This is the arm that a key lock swings behind the doorpost to hold a bin shed's door shut. It seats on the lock's 8 mm square end and is clamped there by an M5 screw with a 15 mm washer. Distances are from the lock's axis, and depths are into the shed from the seat. The doorpost starts 38 mm out and its back is 4.8 mm deep. Behind it, a sheet lip 40 mm out runs from 5.8 to 13.8 mm deep. Both must be passed. The catch is an edge at 41.5 to 43 mm out, 17.3 mm deep. The arm hangs down when unlocked, and must then stay inside the door's free edge, 35 mm away; a quarter turn brings it level. Tugging the door loads it with 47 N at the catch. Damp air, 3,000 a year.

A straight arm would run into the doorpost, so this one is cranked by 17.8 mm. That clears the lip by 4 mm and leaves 0.5 mm of play at the catch. The crank starts 12 mm out, beyond the washer, and rises at 50 degrees, so it is at full depth well before the lip.

It reaches 55 mm, 12 mm past the catch, and is 19 mm wide, so it hangs well inside the door's edge. The tip's corners are rounded.

The square hole is the weakest section, with 10.8 mm of metal left. There, 47 N × 42 mm gives 175 MPa in 2.5 mm strip, and 304 stainless yields at about 210. In 2 mm strip it would be 274 MPa.

The piece is laser cut with its 8.2 mm hole, bent twice to an inside radius of 2.5 mm, and tumbled.

The model, in OpenSCAD:

```openscad
// Tongue. It reaches to -y and is cranked away from the door.

$fn = 96;
EPS = 0.01;

TUBE = 25;
RIVNUT_HEAD = 1;  // M5
T = 0.5;
CORNER_R = 2;
POST_AND_NUT = TUBE + RIVNUT_HEAD;  // the doorpost's depth, and the nut heads on its back that hold the sheet 1 mm off it
LOCK_L = 20;
LOCK_PLAY = 0.2;
PLATE_T = 1.5;
SQUARE = 8;
LOCK_WASHER_T = 1.5;
TONGUE_T = 2.5;
TONGUE_W = 19;
TONGUE_L = 55;
TONGUE_KNEE = 12;
TONGUE_SLOPE = 50;
TONGUE_PLAY = 0.5;
TONGUE_Z = LOCK_L + LOCK_PLAY + LOCK_WASHER_T;
KEEPER_H = 11;
TONGUE_CRANK = PLATE_T + POST_AND_NUT + T + KEEPER_H + TONGUE_PLAY - TONGUE_Z;

foot = TONGUE_KNEE + TONGUE_CRANK / tan(TONGUE_SLOPE);
miter = TONGUE_T / 2 * tan(TONGUE_SLOPE / 2);

// centres of the bends, as [y, z]
knee_centre = [-TONGUE_KNEE + 3 * miter, 2 * TONGUE_T];
foot_centre = [-foot - 3 * miter, TONGUE_CRANK - TONGUE_T];

// points of an arc from angle a to angle b
function arc(centre, r, a, b) =
    let (n = ceil(abs(b - a) * $fn / 360))
    [for (i = [0:n]) let (t = a + (b - a) * i / n) centre + r * [cos(t), sin(t)]];

// a strip bent to an inside radius of its thickness, longer and wider than the outline
module strip() {
    front = TONGUE_W / 2 + EPS;
    back = -TONGUE_L - EPS;

    rotate([90, 0, 90])
        linear_extrude(TONGUE_W + 2 * EPS, center = true)
            polygon(concat(
                [[front, 0]],
                arc(knee_centre, 2 * TONGUE_T, 270, 270 - TONGUE_SLOPE),
                arc(foot_centre, TONGUE_T, 90 - TONGUE_SLOPE, 90),
                [[back, TONGUE_CRANK], [back, TONGUE_CRANK + TONGUE_T]],
                arc(foot_centre, 2 * TONGUE_T, 90, 90 - TONGUE_SLOPE),
                arc(knee_centre, TONGUE_T, 270 - TONGUE_SLOPE, 270),
                [[front, TONGUE_T]]
            ));
}

// round end with the square hole for the lock
module outline() {
    difference() {
        hull() {
            circle(d = TONGUE_W);
            for (side = [-1, 1])
                translate([side * (TONGUE_W / 2 - CORNER_R), -TONGUE_L + CORNER_R])
                    circle(CORNER_R);
        }
        square(SQUARE + LOCK_PLAY, center = true);
    }
}

intersection() {
    strip();
    translate([0, 0, -EPS])
        linear_extrude(TONGUE_CRANK + TONGUE_T + 2 * EPS)
            outline();
}
```
